A desktop teaching arm keeps its gripper upright through a chain of rods, and this part is the fixed anchor of that chain on the turning turntable; 2,000 are needed a year. Measured from the shoulder axis, which lies 81 mm above the turntable's top face, the first rod's M3 threaded pin sits 33 mm behind and 27 mm above, and its seating face is 5 mm to one side of the arm's middle plane. The rod pulls with up to 16 N, in any direction from upright to 85° forward, while a motor fills the space up to 22 mm behind the axis to a height of 60 mm above the turntable, and a bearing housing of 39.5 mm radius under the turntable blocks access from below.

The pin must stay put, because any movement tilts the gripper. I cut the post from 6 mm 6061-T6 plate by laser, thread the pin's hole on the mill, and then mill the foot square at 108 mm below that hole, so the height comes from one set-up.

The foot runs from 38.5 to 62.5 mm behind the axis. Its two M3 screws enter from below at 43.5 and 57.5 mm, outside the bearing housing, with a 3 mm dowel between them to fix the position. From there the post leans forward to the pin and still passes behind the motor.

Six millimetres leaves 1.5 mm of metal on each side of the M3 threads in the foot's edge. At the foot the rod's pull gives 16 × 108 = 1,730 N·mm, under 4 MPa on the 24 mm deep section, and bending moves the pin by only about 0.02 mm. The head narrows to 12 mm round the pin.

CAD program (build123d, mm):

```python
"""Levelling post. From the shoulder axis x runs ahead and y up; z runs from the face away from the rod, so the arm's middle plane is at z = 1 and the pin's seating face at z = 6."""

from typing import NamedTuple
from build123d import *

SHOULDER_Z = 138
LEVEL_PIN = (33, 27)  # the rod's pin, behind the shoulder axis and above it
PITCH = {2: 0.4, 2.5: 0.45, 3: 0.5, 4: 0.7}
LEAD_IN = 0.3
DRILL_POINT = 0.3  # height of a 118 degree point, in diameters
RUN_OUT = 2  # pitches of drilled hole under a blind thread
REAM_STOCK, REAM_RUN_OUT = 0.2, 0.6
DECK_Z = 57
DOWEL_D = 3
POST_SCREWS, POST_FOOT = (43.5, 57.5), 5  # with a dowel between them; the foot ends so far beyond them
ROCKER_THICK = 6
ROCKER_TIP = 5.5
HIGH = (Align.CENTER, Align.CENTER, Align.MAX)
DOWN = (0, 0, -1)


def contour(corners, plane=Plane.XY):
    """A polygon; a corner with a third number is rounded to that radius."""
    points = [c[:2] for c in corners]
    if sum(a[0] * b[1] - b[0] * a[1] for a, b in zip(points, points[1:] + points[:1])) < 0:
        points.reverse()
    with BuildSketch(plane) as sketch:
        Polygon(*points, align=None)
        for x, y, radius in (c for c in corners if len(c) == 3):
            fillet(sketch.vertices().sort_by_distance((x, y, 0))[0], radius)
    return sketch.sketch


class Holes(NamedTuple):
    """Equal holes: their mouths, the way into the piece, a countersink's diameter, a counterbore's diameter and depth."""

    name: str
    kind: str  # drill, ream or tap
    d: float
    at: list
    along: tuple
    depth: float
    blind: bool = False
    sink: float = 0
    step: tuple = ()
    flat: bool = False  # a flat floor in place of the drill's point
    run_out: float = REAM_RUN_OUT  # drilled beyond a blind reamed hole

    @property
    def core(self):
        return round({"drill": self.d, "ream": round(self.d - REAM_STOCK, 1), "tap": self.d - PITCH.get(self.d, 0)}[self.kind], 2)

    @property
    def core_depth(self):
        return self.depth + self.blind * {"drill": 0, "ream": self.run_out, "tap": RUN_OUT * PITCH.get(self.d, 0)}[self.kind]


def drill(groups):
    """Cuts the holes in the piece that is being built."""
    for h in groups:
        mouths = [Plane(p, z_dir=-Vector(h.along)) for p in h.at]
        with Locations(*mouths):
            Cylinder(h.d / 2, h.depth, align=HIGH, mode=Mode.SUBTRACT)
            if h.core_depth > h.depth:
                Cylinder(h.core / 2, h.core_depth, align=HIGH, mode=Mode.SUBTRACT)
            if h.step:
                Cylinder(h.step[0] / 2, h.step[1], align=HIGH, mode=Mode.SUBTRACT)
            if h.sink:
                Cone(0, h.sink / 2, h.sink / 2, align=HIGH, mode=Mode.SUBTRACT)
        if h.blind and not h.flat:
            with Locations(*[m.offset(-h.core_depth) for m in mouths]):
                Cone(0, h.core / 2, DRILL_POINT * h.core, align=HIGH, mode=Mode.SUBTRACT)


def reamed(name, d, at, along, depth, blind=False):
    return Holes(name, "ream", d, at, along, depth, blind, sink=d + 2 * LEAD_IN)


POST_DOWEL = sum(POST_SCREWS) / 2
FOOT_V = DECK_Z - SHOULDER_Z
POST_PIN_HOLES = [Holes("rod pin", "tap", 3, [(-LEVEL_PIN[0], LEVEL_PIN[1], ROCKER_THICK)], DOWN, ROCKER_THICK)]
POST_FOOT_HOLES = [Holes("foot screws", "tap", 3, [(-y, FOOT_V, ROCKER_THICK / 2) for y in POST_SCREWS], (0, 1, 0), 8, True),
                   reamed("foot dowel", DOWEL_D, [(-POST_DOWEL, FOOT_V, ROCKER_THICK / 2)], (0, 1, 0), 5, True)]

u, v = -LEVEL_PIN[0], LEVEL_PIN[1] + ROCKER_TIP
with BuildPart() as post:
    extrude(contour([(-POST_SCREWS[1] - POST_FOOT, FOOT_V), (POST_FOOT - POST_SCREWS[0], FOOT_V), (u + 9, -15, 40), (u + 5.5, v, 5), (u - 5.5, v, 5), (u - 12, -20, 40)]), ROCKER_THICK)
    drill(POST_PIN_HOLES + POST_FOOT_HOLES)

result = post.part
```
